This is the right-hand long member of a generator's welded base. Positions run from the front end, the base's centreline and the pad.

- Pad: M12 anchors at 350 and 2,575 mm, 452 mm from the centreline, tightened from outside.
- Cross members butt against a flat face 428 mm from the centreline, between 90 and 2,835 mm.
- Enclosure, 2,925 mm long, stands at 161 mm height: M6 bolts at 13, 710, 800, 1,600, 1,920, 2,740 and 2,860 mm, 454.5 mm out; M5 door pins at 933, 1,433, 2,087 and 2,587 mm, 453.5 mm out.
- Radiator bulkhead: M10 bolts at 613 and 657 mm, 30 and 130 mm up, through the flat face.
- Lifting: 50 mm bars pass straight across the base, outside the end cross members. This side carries 6 kN.
- Nothing may stand more than 475 mm from the centreline.
- Outdoors, on wet concrete; 1,500 a year.

The pad bolts must be reached from outside while the cross members need a flat inner face. A channel with its flanges outward gives both. It is laser cut from 4 mm S235, folded to a 4 mm inside radius, and powder coated after the base is welded, so that no weld burns the coat.

The web's inner face stands at 428 mm and the flanges reach 467.5 mm. The lower flange takes the anchors; the upper one takes the enclosure's bolts and door pins.

The section is 161 mm high, with a modulus of about 36 cm³ at a door-pin hole. Even with all 6 kN at mid-span between lifting points 2,841 mm apart, the moment is 4.3 kN m and the stress 119 MPa, about half of yield.

The 60 mm lifting holes are centred 42 mm from each end. Their inner edges lie at 72 mm, so a bar clears the cross member at 90 mm.

The part in FreeCAD (millimetres):

```python
"""Right rail. The origin is the middle of the web's inner face; x runs toward the front end, y up and z outward."""

import FreeCAD as App
import Part
from FreeCAD import Vector

LENGTH = 2925
WIDTH = 935
BASE = 161
HALF = WIDTH / 2
EDGE = 13
DOOR_XS = (1183, 2337)
PIN_IN = 14
PIN_SPAN = 500
POST_XS = (710, 800, 1600, 1920, 2740, 2860)  # bolts at the feet of the enclosure's posts
CLEAR = 7
PLATE = 4
WEB = 428
LIFT_D, LIFT_X, LIFT_Z = 60, 42, 66
ANCHOR_D, ANCHOR_XS, ANCHOR_Y = 13.5, (350, 2575), 452
BULKHEAD_X = 590


def about(middle, span):
    return middle - span / 2, middle + span / 2


def flange_points(xs, y, bottom):
    """Points on a flange, from the places of the fasteners in the base."""
    return [Vector(LENGTH / 2 - x, bottom, y - WEB) for x in xs]


def rounded_box(width, z, radius):
    """Box along x that starts at z, with its two long lower edges rounded."""
    box = Part.makeBox(LENGTH, width, HALF - WEB, Vector(-LENGTH / 2, -width / 2, z))
    edges = [e for e in box.Edges if e.BoundBox.XLength > 1 and e.BoundBox.ZMax < z + 1]
    return box.makeFillet(radius, edges)


def drills(points, diameter, direction):
    return [Part.makeCylinder(diameter / 2, PLATE, p, direction) for p in points]


# channel with its flanges toward +z
inside = rounded_box(BASE - 2 * PLATE, PLATE, PLATE)
rail = rounded_box(BASE, 0, 2 * PLATE).cut(inside)

# web: lifting holes and bulkhead screws
across = Vector(0, 0, 1)
lift = drills(
    [Vector(x, LIFT_Z - BASE / 2, 0) for x in about(0, LENGTH - 2 * LIFT_X)],
    LIFT_D,
    across,
)
bulkhead = drills(
    [
        Vector(x, y, 0)
        for x in about(LENGTH / 2 - (BULKHEAD_X + 45), 44)
        for y in about(80 - BASE / 2, 100)
    ],
    11,
    across,
)

# lower flange: anchors
up = Vector(0, 1, 0)
anchors = drills(flange_points(ANCHOR_XS, ANCHOR_Y, -BASE / 2), ANCHOR_D, up)

# upper flange: post and sill screws, door pins
upper = BASE / 2 - PLATE
posts = drills(flange_points((EDGE, *POST_XS), HALF - EDGE, upper), CLEAR, up)
pin_xs = [x for middle in DOOR_XS for x in about(middle, PIN_SPAN)]
pins = drills(flange_points(pin_xs, HALF - PIN_IN, upper), 5.3, up)

result = rail.cut(lift + bulkhead + anchors + posts + pins)
Part.show(result)
```
